- One of two plates that carry a hanging probe's hinge at the end of a boom.
- Datum: the hinge axis; distances ahead and up are positive.
- Boom: 100 mm square tube, its axis 75 mm below the hinge. Its slanted end crosses that axis at −131 mm. The plates are fixed to its sides, 100 mm apart inside.
- Hinge pin: Ø25 mm, through both plates.
- A doubler, 120 × 108 mm, will be welded outside, centred at −130 and −75 mm.
- Worst load: a truck drags the probe sideways with 830 N, 2.2 m below the hinge. The pair takes this as a couple, about 17 kN up on one plate and down on the other.
- Pieces over 300 mm long don't fit the shop's deburring tumbler.
- Outdoors; 120 a year.

Carrying the probe's weight is easy; the sideways drag decides. At 17 kN a 10 mm plate of S355 sees 17,000 / (25 × 10) = 68 MPa under the pin. Above the reamed hole 20.5 mm of steel remain, so tearing out upwards means about 41 MPa of shear.

The plate reaches 207 mm back, well onto the tube's sides for its welds. At the tube's end it is about 195 mm high, and the 131 mm lever bends it with only 35 MPa.

It is laser-cut, 304 × 208 mm, with the corners cut off. That is too long for the tumbler, so both faces are chamfered on a mill to hold paint on the edges. A 6.6 mm hole, 165 mm behind the hinge and 75 below, clamps the plate for this. The doubler covers it later.

The pin holes are reamed in line to 25 mm after welding, so that the pin passes both plates. A hole cut at its finished 25 mm would leave the reamer nothing to cut. The laser therefore cuts it at 24 mm, for 0.5 mm of steel all round.

The part in build123d (millimetres):

```python
"""Head plate. About the probe's hinge."""

from build123d import *

CUT = Mode.SUBTRACT
CLEAR = {4: 4.5, 5: 5.5, 6: 6.6, 8: 9, 10: 11, 12: 13.5}
HINGE_X, HINGE_Z = 2805, 75
HEAD_T, HEAD_FROM, HEAD_TO, HEAD_TOP, HEAD_BOTTOM, HEAD_CORNERS = 10, 2598, 2902, 108, -100, (45, 22, 72, 48)
DOUBLER, DOUBLER_X = (120, 108), 2675
HEAD_CLAMP_HOLE = (2640 - HINGE_X, -HINGE_Z)  # holds the head plate on the mill; the doubler covers it
PIN, REAMING = 25, 1  # the hole is cut smaller by this, and reamed in line with the other plate's after welding


def outline(points):
    Polygon(*points, align=None)


def holes(points, d):
    with Locations(*points):
        Circle(d / 2, mode=CUT)


heel, chin, brow, neck = HEAD_CORNERS
with BuildPart() as plate:
    with BuildSketch():
        with Locations((-HINGE_X, -HINGE_Z)):
            outline([(HEAD_FROM, HEAD_BOTTOM + heel), (HEAD_FROM + heel, HEAD_BOTTOM), (HEAD_TO - chin, HEAD_BOTTOM), (HEAD_TO, HEAD_BOTTOM + chin),
                     (HEAD_TO, HEAD_TOP - brow), (HEAD_TO - brow, HEAD_TOP), (DOUBLER_X + DOUBLER[0] / 2, HEAD_TOP),
                     (HEAD_FROM + chin, HEAD_TOP - neck / 2), (HEAD_FROM, HEAD_TOP - neck)])
        holes([(0, 0)], PIN - REAMING)
        holes([HEAD_CLAMP_HOLE], CLEAR[6])
    extrude(amount=HEAD_T)

result = plate.part
```
